This part closes the top of an outer-rotor drone motor and links propeller, shaft and magnet ring. Heights run from the top face of the upper bearing, z = 0, on the rotor axis.

- Bearing: inner ring 10 mm bore, 13.8 mm outside. The fixed tube that holds it is 26 mm outside and also ends at z = 0.
- Shaft: 11.03 mm seat, with a 13.96 mm head whose underside is at z = 8.5.
- Propeller hub: sits at z = 8.5, four M3 screws on a 20 mm circle, reaching down to z = 2.5.
- Magnet ring: 70 mm outside, 67 mm bore, top edge at z = -2.
- 28 magnets, 5.5 mm wide, between radii 31.5 and 33.5, top at z = -3.5.
- Coils: up to z = -1.4, inside radius 29.5. The fixed core under them reaches radius 31, up to z = -3.5.

It carries 117 N of lift and 3 N m at 6,200 rpm. The coils need cooling air through it, and the finished rotor must be balanced here. Rain and spray reach it. 20,000 a year.

Lift, torque and spin all pass through this part, so it is forged in 6061 and aged to T6. Turning then makes the bore and spigot true to one axis.

A 28 mm boss takes the hub. Its four M3 threads have 6 mm of engagement. The 11 mm bore is a 0.03 mm press on the shaft, and the shaft's head lies over the boss, so lift never relies on the press. Below, a 13.4 mm nose touches only the bearing's inner ring.

Six spokes, 6 mm wide, leave vents between radii 16.5 and 30 for cooling air. The rim's spigot presses into the magnet ring with 0.08 mm of interference. Its end is milled into 28 teeth that reach 2 mm down between the magnets. At 3 N m each carries only 3 / 0.0325 / 28 = 3.3 N, so torque needs no help from the press.

A groove inside the rim holds balancing putty against the spin.

The model, in FreeCAD:

```python
"""Rotor cap. The bearing's top face, z = 0 in the brief, is at z = 55 here (TUBE_TOP)."""

import math
import FreeCAD as App
import Part
from FreeCAD import Vector

LEAD_IN = 0.4
STATOR_D = 62
STATOR_Z = 36.5
BELL_D = 70
BEARING_W = 6
BEARING_ZS = (33, 49)
TUBE_TOP = BEARING_ZS[1] + BEARING_W
SPACER_D = 13.4
SHAFT_SEAT_D = 11
RING_TOP = 53
AIR_GAP, MAGNETS, MAGNET_W, MAGNET_T, MAGNET_H = 0.5, 28, 5.5, 2, 15
MAGNET_R = STATOR_D / 2 + AIR_GAP
RING_BORE_R = MAGNET_R + MAGNET_T
RING_PRESS, SPIGOT_R = 0.08, 31.7
MAGNET_PLAY = 0.2
CAP_SEAT_Z, CAP_TEETH_Z = STATOR_Z + MAGNET_H + MAGNET_PLAY, 49.5      # the cap's teeth reach between the magnets and carry the torque
CAP_RIM_TOP, CAP_EDGE, CAP_GROOVE_ZS, CAP_GROOVE_W, CAP_GROOVE_DEPTH = 58.5, 0.5, (54.6, 57), 0.8, 0.4
CAP_BOSS_D, CAP_TOP, CAP_CROWN, CAP_T, CAP_NOSE = 28, 63.5, 60.6, 2.2, 0.8
VENTS, VENT_RS, VENT_SPOKE_W, VENT_CORNER = 6, (16.5, 30), 6, 3
TRIM_R, TRIM_Z, TRIM_W = 32.2, 53.8, 1.5            # the groove inside the cap's rim that takes balancing putty
HUB_PCD = 20
ORIGIN, AXIS = Vector(0, 0, 0), Vector(0, 0, 1)


def polar(r, degrees):
    return r * math.cos(math.radians(degrees)), r * math.sin(math.radians(degrees))


def circle_of(d, count=4, start=0):
    return [polar(d / 2, start + 360 * k / count) for k in range(count)]


def section(points):
    """A face through corner points; a third number is that corner's radius. The last corner is sharp."""
    corners = [Vector(p[0], 0, p[1]) for p in points]
    edges = []
    at = corners[-1]
    for k, p in enumerate(points):
        corner = corners[k]
        if len(p) > 2:
            u = (corners[k - 1] - corner).normalize()
            v = (corners[(k + 1) % len(corners)] - corner).normalize()
            half = u.getAngle(v) / 2
            setback = p[2] / math.tan(half)
            start, end = corner + u * setback, corner + v * setback
            middle = corner + (u + v).normalize() * (p[2] / math.sin(half) - p[2])
            edges.append(Part.LineSegment(at, start).toShape())
            edges.append(Part.Arc(start, middle, end).toShape())
            at = end
        else:
            edges.append(Part.LineSegment(at, corner).toShape())
            at = corner
    return Part.Face(Part.Wire(edges))


def ring(r1, r2, z, height):
    return section([(r1, z), (r2, z), (r2, z + height), (r1, z + height)]).revolve(ORIGIN, AXIS, 360)


HUB_SCREWS = circle_of(HUB_PCD, start=45)


def cap_top():
    """The cap's upper side, from the rim in to the shaft."""
    r, boss, c = BELL_D / 2, CAP_BOSS_D / 2, LEAD_IN
    return [(r, CAP_RIM_TOP - CAP_EDGE), (r - CAP_EDGE, CAP_RIM_TOP), (r - 2, CAP_RIM_TOP), (boss, CAP_CROWN, 1), (boss, CAP_TOP - c), (boss - c, CAP_TOP), (SHAFT_SEAT_D / 2 + c, CAP_TOP)]


def cap_underside():
    """The cap's lower side, from the nose on the bearing out to the spigot in the ring."""
    nose, spigot, end, c = SPACER_D / 2, RING_BORE_R + RING_PRESS / 2, CAP_TEETH_Z, LEAD_IN
    return [(SHAFT_SEAT_D / 2, TUBE_TOP), (nose, TUBE_TOP), (nose + CAP_NOSE, TUBE_TOP + CAP_NOSE), (CAP_BOSS_D / 2 - 1, TUBE_TOP + CAP_NOSE, 2),
            (CAP_BOSS_D / 2 + 2, CAP_CROWN - CAP_T - 0.2, 3), (SPIGOT_R - 0.8, CAP_RIM_TOP - CAP_T, 1.5), (SPIGOT_R - 0.6, RING_TOP), (SPIGOT_R, RING_TOP - 0.6),
            (SPIGOT_R, end), (spigot - c, end), (spigot, end + c), (spigot, RING_TOP), (BELL_D / 2, RING_TOP)]


def vent():
    """One opening between two spokes of the cap, about the X axis."""
    z = TUBE_TOP
    r1, r2 = VENT_RS
    a1, a2 = [180 / VENTS - math.degrees(math.asin(VENT_SPOKE_W / 2 / r)) for r in VENT_RS]
    inner_low, inner_high = Vector(*polar(r1, -a1), z), Vector(*polar(r1, a1), z)
    outer_low, outer_high = Vector(*polar(r2, -a2), z), Vector(*polar(r2, a2), z)
    outline = Part.Wire([
        Part.LineSegment(inner_low, outer_low).toShape(),
        Part.Arc(outer_low, Vector(r2, 0, z), outer_high).toShape(),
        Part.LineSegment(outer_high, inner_high).toShape(),
        Part.Arc(inner_high, Vector(r1, 0, z), inner_low).toShape(),
    ])
    opening = Part.Face(outline).extrude(Vector(0, 0, CAP_TOP - TUBE_TOP))
    upright = [e for e in opening.Edges if abs(e.Vertexes[0].Z - e.Vertexes[-1].Z) > 1]
    return opening.makeFillet(VENT_CORNER, upright)


def magnet_seats():
    length, width = 3 * MAGNET_T, MAGNET_W + MAGNET_PLAY
    seat = Part.makeBox(length, width, CAP_SEAT_Z - CAP_TEETH_Z, Vector(RING_BORE_R - length / 2, -width / 2, CAP_TEETH_Z))
    return [seat.rotated(ORIGIN, AXIS, 360 * k / MAGNETS) for k in range(MAGNETS)]


def make_rotor_cap():
    r = BELL_D / 2
    cap = section(cap_underside() + cap_top() + [(SHAFT_SEAT_D / 2, CAP_TOP - LEAD_IN)]).revolve(ORIGIN, AXIS, 360)
    grooves = [ring(r - CAP_GROOVE_DEPTH, r + CAP_GROOVE_DEPTH, z - CAP_GROOVE_W / 2, CAP_GROOVE_W) for z in CAP_GROOVE_ZS]
    grooves.append(ring(VENT_RS[1], TRIM_R, TRIM_Z, TRIM_W))
    cap = cap.cut(grooves)
    opening = vent()
    openings = [opening.rotated(ORIGIN, AXIS, 360 * k / VENTS) for k in range(VENTS)]
    screws = [Part.makeCylinder(3 / 2, CAP_TOP - TUBE_TOP, Vector(x, y, TUBE_TOP)) for x, y in HUB_SCREWS]
    cap = cap.cut(openings + screws)
    cap = cap.cut(magnet_seats())
    return cap.removeSplitter()


result = make_rotor_cap()
Part.show(result)
```
